Cable clamps sit at two places on a robot's swinging arm, on pads left as cast. Each clamp is a split rubber block, 73 mm wide, under a steel strap with feet 128 mm long and 44 mm wide. It needs a flat footing that stays on the arm when the clamp is opened.

From the clamp's middle, u across the cable and v along it, the pad has M6 threads at u ±52, v 0 for the strap. Two more lie at u 52, v 48 and 74. On the second pad these two are mirrored, at v -48 and -74. The pad is an L, 136 × 46 mm, with a tail 32 mm wide that ends at v 88. The cable flexes with every stroke, amid weld spatter. One arm takes two pieces, so order for 6,000 a year.

A rough casting would let the rubber block rock, so a flat steel plate goes between them. I cut it by laser from 4 mm S235 sheet and powder coat it. That is stiff enough to bridge the unevenness of the pad.

The main part is 132 × 44 mm and carries the full length of the strap's feet. A tail 28 mm wide follows the pad's L out to v 86. Two screws in the tail hold the plate by itself, so a fitter can open the clamp and change the cable without losing the footing. The strap's own screws pass through the plate into the casting.

All four holes are plain 6.6 mm clearance holes with no countersinks. The plate can therefore be turned over, and the same piece fits both the pad and its mirror image.

The model, in build123d:

```python
"""Clamp plate."""

import math
from dataclasses import dataclass
from build123d import *

Z = Vector(0, 0, 1)
PITCH = {4: 0.7, 5: 0.8, 6: 1, 8: 1.25, 10: 1.5, 12: 1.75, 16: 2, 20: 2.5, 30: 2}
CLEAR = {4: 4.5, 5: 5.5, 6: 6.6, 8: 9, 10: 11, 12: 13.5, 16: 17.5, 20: 22}


def spot(axis, level, u=0, v=0):
    """A point by its level along an axis; u, v are y, z across X, x, z across Y and x, y across Z."""
    return Vector(level, u, v) if axis.X else Vector(u, level, v) if axis.Y else Vector(u, v, level)


def rounded_corners(points):
    """For each corner (u, v) or (u, v, radius): where the side before it ends, the arc's middle, and where the next side starts."""
    found = []
    for before, (u, v, *radius), after in zip(points[-1:] + points[:-1], points, points[1:] + points[:1]):
        here = Vector(u, v)
        if not radius or not radius[0]:
            found.append((here, None, here))
            continue
        back, on = (Vector(*before[:2]) - here).normalized(), (Vector(*after[:2]) - here).normalized()
        half = math.acos(back.dot(on)) / 2
        leg, inset = radius[0] / math.tan(half), radius[0] / math.sin(half) - radius[0]
        found.append((here + back * leg, here + (back + on).normalized() * inset, here + on * leg))
    return found


def outline(points, place=lambda u, v: Vector(u, v)):
    """A face through corners (u, v) or (u, v, radius)."""
    turns, edges = rounded_corners(points), []
    for (start, middle, end), (following, _, _) in zip(turns, turns[1:] + turns[:1]):
        if middle is not None:
            edges.append(Edge.make_three_point_arc(*(place(p.X, p.Y) for p in (start, middle, end))))
        if (following - end).length > 1e-4:
            edges.append(Edge.make_line(place(end.X, end.Y), place(following.X, following.Y)))
    return Face(Wire(edges))


def turned(profile, axis=Z, centre=(0, 0)):
    """A profile of (radius, level) or (radius, level, corner radius), revolved about X, Y or Z."""
    with BuildPart() as part:
        revolve(outline(profile, lambda r, s: spot(axis, s, centre[0] + r, centre[1])), Axis(spot(axis, 0, *centre), axis))
    return part.part


def facing(at, out, across=None):
    """The place of something that stands at a point with its z along out, and its x along across."""
    return Plane(origin=at, x_dir=across, z_dir=out).location


@dataclass
class Holes:
    """Like holes from a face: drilled, tapped or reamed to depth, under a spot face (diameter) that starts rise above it."""
    name: str
    at: list
    out: Vector
    d: float
    depth: float
    kind: str = "drill"
    through: bool = False
    spot_face: float = 0
    rise: float = 0
    fine: float = 0         # the pitch, if it is not the coarse one
    countersink: float = 0  # its diameter, where the face slopes and an edge break would not go all round

    @property
    def pitch(self):
        return self.fine or PITCH.get(self.d, 0)

    @property
    def pilot(self):
        return round((self.d - self.pitch) * 10 + 0.01) / 10 if self.kind == "tap" else self.d

    @property
    def drilled(self):
        return self.depth + (2 * self.pitch if self.kind == "tap" and not self.through else 0)

    def solids(self):
        r, wide = self.d / 2, self.spot_face / 2
        tip = 0.3 * self.d if self.kind == "drill" and not self.through else 0
        floor = [(0, -self.drilled), (self.pilot / 2, -self.drilled), (self.pilot / 2, -self.depth)] if self.drilled > self.depth else [(0, -self.depth - tip)]
        mouth = [(r, 0), (wide, 0), (wide, self.rise), (0, self.rise)] if wide else [(r, self.rise), (0, self.rise)]
        if self.countersink:
            mouth = [(r, r - self.countersink / 2), (self.countersink / 2, 0), (0, 0)]
        hole = turned(floor + [(r, -self.depth)] + mouth)
        return [hole.moved(facing(p, self.out)) for p in self.at]

    def places(self, frame=Location(), lift=0):
        """Where the screws stand whose heads bear so far above these holes."""
        return [frame * facing(p + self.out * lift, self.out) for p in self.at]

    def threads(self):
        return [{"male": False, "d": self.d, "pitch": self.pitch, "from": list(p), "to": list(p - self.out * self.depth)} for p in self.at if self.kind == "tap"]


CLAMP_BOLTS = 52
CLAMP_PLATE_T = 4
CLAMP_FEET = [(-CLAMP_BOLTS, 0), (CLAMP_BOLTS, 0)]
CLAMP_TAIL = [(CLAMP_BOLTS, 48), (CLAMP_BOLTS, 74)]


@dataclass
class Plate:
    """A flat piece: its outline, round holes (u, v, diameter), tapped holes (u, v, thread) and windows."""
    thickness: float
    edge: list
    holes: list
    taps: list = ()
    windows: list = ()

    def threads(self):
        return [t for u, v, d in self.taps for t in Holes("", [Vector(u, v, self.thickness)], Z, d, self.thickness, "tap", True).threads()]


def holes_of(places, screw):
    return [(u, v, CLEAR[screw]) for u, v in places]


CLAMP_PLATE = Plate(CLAMP_PLATE_T, [(-66, -22, 5), (66, -22, 5), (66, 86, 5), (38, 86, 5), (38, 22, 5), (-66, 22, 5)], holes_of(CLAMP_FEET + CLAMP_TAIL, 6))
plate = CLAMP_PLATE

with BuildPart() as part:
    with BuildSketch():
        add(outline(plate.edge))
        for window in plate.windows:
            add(outline(window), mode=Mode.SUBTRACT)
        for u, v, d in [*plate.holes, *plate.taps]:
            with Locations((u, v)):
                Circle(d / 2, mode=Mode.SUBTRACT)
    extrude(amount=plate.thickness, dir=Z)

result = part.part
```
